- Raises one leg of a toy car, and lets go when a child forces that leg.
- Datum: axis of a 2.5 mm steel cross shaft; heights from the car's middle plane.
- Drives a 44-tooth nylon sleeve 14.0 mm away: module 0.5, profile shift −0.3, from 29.6 to 36.6 mm. Ratio 12:44.
- Driven by a nylon disc that turns with the shaft. Its face lies at 22.6 mm and has four teeth, 0.9 mm high, with 35° ramps, at radii of 2.2 to 4.2 mm.
- A spring presses the disc outward with 21 N. A clip on the shaft at 36.9 mm takes the thrust.
- Must slip at about 0.062 N m, either way, again and again.
- Greased. 400,000 a year.

To slip, this piece must turn on the shaft while the disc goes on with it, so its bore is round and loose. The bore is 2.65 mm at its closest, under the spur teeth, where the side load acts. From there it widens towards both ends, as two core pins form it.

I mould spur teeth and face teeth in one piece of acetal, which slides well on the nylon of disc and sleeve. The face teeth copy the disc's 35° ramps and stand on an 8.5 mm flange. A 7.5 mm shank joins the flange to the spur teeth.

The clutch also caps the load. At slip the teeth carry 0.062/0.003 = 21 N over 7 mm, about 20 MPa at the root. A profile shift of +0.3 thickens the roots of the twelve small teeth. They run right up to the clip, so the pinion's end is its thrust face.

CAD program (build123d, mm):

```python
"""Lift pinion. It is loose on the cross shaft, between its clutch and a clip."""

import math
from build123d import *

DRAFT, LEAST_DRAFT = 1, 0.6
PLAY = 0.2  # along the shaft, from the shank's end to the sleeve
BEARING_PLAY = 0.15  # of the bore on the shaft, in diameter, where it is closest
BACKLASH = 0.19
LIFT_PINION = (0.5, 12, 0.3)


def polar(radius, angle, start=(0, 0)):
    return start[0] + radius * math.cos(math.radians(angle)), start[1] + radius * math.sin(math.radians(angle))


LIFT_STAGE = (29.6, 36.6)
CLUTCH_WHEEL = (17.8, 22.6)
PINION_FLANGE = (23.6, 24.5)
PINION_WAIST = 32  # its bore is closest under its teeth
CLUTCH_TEETH, CLUTCH_TOOTH, CLUTCH_RADII, CLUTCH_RAMP = 4, 0.9, (2.2, 4.2), 35
CROSS_D = 2.5
CLIP_AT = 36.9


def outline(corners):
    """A flat face through corners; one with a third number is rounded to that radius."""
    face = Face(Wire.make_polygon([(x, y) for x, y, *_ in corners]))
    for x, y, *radius in corners:
        if radius:
            face = face.fillet_2d(radius[0], [face.vertices().sort_by_distance((x, y, 0))[0]])
    return face if face.normal_at().Z > 0 else -face


def sector(inner, outer, start, end):
    arcs = [Edge.make_three_point_arc(*(polar(r, a) for a in (start, (start + end) / 2, end))) for r in (inner, outer)]
    face = Face(Wire([*arcs, *(Edge.make_line(polar(inner, a), polar(outer, a)) for a in (start, end))]))
    return face if face.normal_at().Z > 0 else -face


def pad(face, z0, z1, draft=DRAFT):
    """The face extruded from z0 to z1, narrowing by the draft on its way."""
    face, way = face if face.normal_at().Z > 0 else -face, (0, 0, abs(z1 - z0))
    solid = Solid.extrude_taper(face, way, draft) if draft else Solid.extrude(face, way)
    return Pos(0, 0, z0) * (solid if (solid.center().Z > 0) == (z1 > z0) else solid.mirror(Plane.XY))


def post(d, z0, z1, at=(0, 0), draft=DRAFT):
    """A round boss or core pin, d across at z0, narrowing by the draft toward z1."""
    plane, high = Plane((*at, z0), x_dir=(1, 0, 0), z_dir=(0, 0, z1 - z0)), abs(z1 - z0)
    return Solid.make_cone(d / 2, d / 2 - high * math.tan(math.radians(draft)), high, plane) if draft else Solid.make_cylinder(d / 2, high, plane)


def hole(d, z0, z1, at=(0, 0)):
    return post(d, z0, z1, at, 0)


def led_hole(d, z0, z1, at=(0, 0), lead=0.3, draft=0):
    """A hole from its mouth at z0, with a lead-in chamfer; it is d across at z1, and widens by the draft toward the mouth."""
    way, r = math.copysign(lead, z1 - z0), d / 2 + abs(z1 - z0) * math.tan(math.radians(draft))
    return turned([(0, z0), (r + lead, z0), (r, z0 + way), (d / 2, z1), (0, z1)], at)


def turned(profile, at=(0, 0)):
    """A profile of (radius, z) corners revolved about z."""
    return Pos(*at) * Solid.revolve(Plane.XZ * outline(profile), 360, Axis.Z)


def teeth(module, count, shift):
    """An involute spur gear of 20 degrees, with a tooth on +x."""
    pitch, pressure = module * count / 2, math.radians(20)
    base, tip, root = pitch * math.cos(pressure), pitch + module * (1 + shift - 0.1 * (shift > 0)), pitch - module * (1.25 - shift)
    involute = lambda r: math.tan(a := math.acos(min(base / r, 1))) - a
    thick = module * (math.pi / 2 + 2 * shift * math.tan(pressure)) - BACKLASH / 2
    half = lambda r: math.degrees(thick / (2 * pitch) + involute(pitch) - involute(r))
    flank, edges = (root, max(pitch + module * (shift - 0.2), base), tip), []
    for k in range(count):
        a = 360 * k / count
        rise, fall = ([polar(r, a + way * half(r)) for r in flank] for way in (-1, 1))
        edges += [Edge.make_three_point_arc(*rise), Edge.make_line(rise[2], fall[2]), Edge.make_three_point_arc(*fall[::-1]),
                  Edge.make_line(fall[0], polar(root, a + 360 / count - half(root)))]
    return Face(Wire(edges))


def gear(size, low, top, hub=0):
    """Teeth from low to top; with hub, the web between it and the rim is thinned from both faces."""
    module, count, shift = size
    wheel, rim = pad(teeth(*size), low, top, 0), module * (count / 2 - 1.25 + shift) - 1.4
    depth = (top - low - 1.6) / 2
    return wheel.cut(*(turned([(hub / 2, z), (rim, z), (rim - 0.2, z + way * depth), (hub / 2 + 0.2, z + way * depth)]) for z, way in ((low, 1), (top, -1)))) if hub else wheel


def ratchet(z, way, turn):
    """Face teeth that stand on z; their ramps are flat enough to ride over each other, and their crests clear the other face."""
    step, (inner, outer) = 360 / CLUTCH_TEETH, CLUTCH_RADII
    run = math.degrees(CLUTCH_TOOTH / math.tan(math.radians(CLUTCH_RAMP)) / ((inner + outer) / 2))
    foot = step / 4 + run / 2 * (PINION_FLANGE[0] - CLUTCH_WHEEL[1]) / CLUTCH_TOOTH - 0.1
    foot, crest = (sector(inner + less, outer - less, -half, half).outer_wire() for half, less in ((foot, 0), (foot - run, 0.1)))
    tooth = Solid.make_loft([Pos(0, 0, z) * foot, Pos(0, 0, z + way * CLUTCH_TOOTH) * crest], True)
    return [Rot(0, 0, turn + step * k) * tooth for k in range(CLUTCH_TEETH)]


(low, top), start = PINION_FLANGE, LIFT_STAGE[0] - PLAY
with BuildPart() as pinion:
    add([gear(LIFT_PINION, start, CLIP_AT), post(7.5, top, start), hole(2 * CLUTCH_RADII[1] + 0.1, low, top), *ratchet(low, -1, 0)])
    add([led_hole(CROSS_D + BEARING_PLAY, z, PINION_WAIST, lead=0.2, draft=LEAST_DRAFT) for z in (low, CLIP_AT)], mode=Mode.SUBTRACT)

result = pinion.part
```
